A dry electronics hull ends at x = 0 and a flooded section begins. This bulkhead separates them at 3.07 MPa. x is positive forward, (y, z) from the axis.

Both hulls have a 165 H8 bore, 32 mm deep in the dry one and 32.2 in the flooded one, opened to 166.5 over the first 12. Each bore ends in a shoulder from radius 80.5 outward. Each hull has a notch on top for a 4 mm dowel at x = −4 and 4.

On the dry side an equipment tray ends at x = 17 and hangs on three M4 screws at z = 13, y = −42, 0 and 42; keep the space round it open. On the wet side are M10 × 1 fittings with face seals at (−24, 46), (0, −46), (−34, −40), (34, −40) and (0, 56), M4 screws for a beacon at (0, ±21), and an M4 anode screw at (38, 38). The M4 holes must not break through. Quantity: 60 a year.

This is a flat plate under full sea pressure. I put a 15 mm web at the wet end, x = 17 to 32, and hollow the rest to radius 74, which leaves the tray its room. With its edge merely supported, the web sees 1.24 × 3.07 × (74 / 15)² = 93 MPa. A hole can double that locally to about 185; 6061-T6 yields near 270. Blind M4 holes end about 3 mm short of the far face.

The sea pushes with 3.07 × π × 82.5² = 65.6 kN. The rim passes that to the dry hull's shoulder at about 89 MPa, so no screw carries it. Both O-rings sit on the dry hull's side; the flooded side needs none.

The part is turned from bar in two chuckings, drilled from both faces and, for the dowels, from the top of the rim, then hard anodised. The anode protects only through bare metal, so its 18 mm seat at (38, 38) and the thread there are masked first. The wet face must be flat and smooth where the fittings seal.

The model, in CadQuery:

```python
"""Nose bulkhead. The pressure hull's fore end; it carries the chassis aft, and the wet sensors forward."""

import math
import cadquery as cq

HULL_R = 95.25
PITCH = {3: 0.5, 4: 0.7, 5: 0.8, 6: 1, 10: 1, 12: 1, 16: 1.5, 18: 1}  # fine pitches from M10 up
EDGE = 0.5  # lead-in chamfers
MOUTH_L = 12
SEAT_R = 82.5
SEAT_L = 32
FIT = 0.05  # the mean play of an H8/f7 fit, taken off the spigot's radius
GLAND = (4.7, 2.8)
SEAT_GLANDS = (16, 23.5)
COLLAR_R = 83.15
KEY_D, KEY_X = 4, 4  # dowels that clock the nose bulkhead
NOSE_WEB_X, NOSE_WEB, NOSE_CUP_R = 17, 15, 74
BEACON_SCREW_Z = 21
FEED_PLACES = ((-24, 46), (0, -46), (-34, -40))  # switch, modem, water probe
DEPTH_PLACE, RELIEF_PLACE, ANODE_PLACE = (34, -40), (0, 56), (38, 38)
BLIND_M4 = 8.5
TRAY_SCREW_Y = (-42, 0, 42)
TRAY_SCREW_Z = 13


def mirrored(profile, length):
    return [(length - x, r) for x, r in reversed(profile)]


CAP_BODY = [(MOUTH_L - 1, COLLAR_R), (MOUTH_L + 1, SEAT_R - FIT), (SEAT_L - EDGE, SEAT_R - FIT), (SEAT_L, SEAT_R - FIT - EDGE)]
NOSE_BULKHEAD_OUTSIDE = mirrored(CAP_BODY, 0) + CAP_BODY
NOSE_BULKHEAD_INSIDE = [(-SEAT_L, NOSE_CUP_R + EDGE), (EDGE - SEAT_L, NOSE_CUP_R), (NOSE_WEB_X, NOSE_CUP_R), (NOSE_WEB_X, 0), (SEAT_L, 0)]


def drill_point(d):
    return d / 2 / math.tan(math.radians(59))


def bore(*steps, above=1.5):
    """A pointed hole down z in steps of (diameter, depth); it starts a little above a curved face."""
    points, top = [(0, above)], above
    for d, depth in steps:
        points += [(d / 2, top), (d / 2, -depth)]
        top = -depth
    points.append((0, top - drill_point(steps[-1][0])))
    return cq.Workplane("XZ").polyline(points).close().revolve(360, (0, 0, 0), (0, 1, 0)).val()


def tap_drill_depth(d, depth):
    return depth + 2 * PITCH[d]


def blind_thread(d, depth):
    """A blind metric thread, with the tap drill's hole running on under it."""
    return bore((d, depth), (d - PITCH[d], tap_drill_depth(d, depth)))


def dowel_hole(depth, d=KEY_D):
    """Reamed, with the drilled hole running on under it."""
    return bore((d, depth), (d - 0.2, depth + 1))


def at_places(workplane, places, tool):
    return workplane.pushPoints(places).eachpoint(lambda loc: tool.moved(loc), True)


collar_top = cq.Workplane("XY", origin=(0, 0, COLLAR_R))
fore_face = cq.Workplane("YZ", origin=(SEAT_L, 0, 0))
web_aft_face = cq.Workplane("ZY", origin=(NOSE_WEB_X, 0, 0))

bulkhead = (
    cq.Workplane("XY")
    .polyline(NOSE_BULKHEAD_OUTSIDE + NOSE_BULKHEAD_INSIDE[::-1])
    .close()
    .revolve(360, (0, 0, 0), (1, 0, 0))
)

# Square grooves, open outward
gland_floor = SEAT_R - GLAND[1]
for x in SEAT_GLANDS:
    bulkhead = bulkhead.cut(
        cq.Workplane("XY")
        .moveTo(-x - GLAND[0] / 2, (gland_floor + HULL_R) / 2)
        .rect(GLAND[0], HULL_R - gland_floor)
        .revolve(360, (0, 0, 0), (1, 0, 0))
    )

bulkhead = bulkhead.cut(at_places(collar_top, [(-KEY_X, 0), (KEY_X, 0)], dowel_hole(KEY_D)))

bulkhead = bulkhead.cut(
    fore_face.pushPoints([*FEED_PLACES, DEPTH_PLACE, RELIEF_PLACE]).circle(10 / 2).extrude(-NOSE_WEB)
)

screw_hole = blind_thread(4, BLIND_M4 + 1)
bulkhead = bulkhead.cut(at_places(web_aft_face, [(TRAY_SCREW_Z, y) for y in TRAY_SCREW_Y], screw_hole))
bulkhead = bulkhead.cut(
    at_places(fore_face, [(0, -BEACON_SCREW_Z), (0, BEACON_SCREW_Z), ANODE_PLACE], screw_hole)
)

result = bulkhead
```
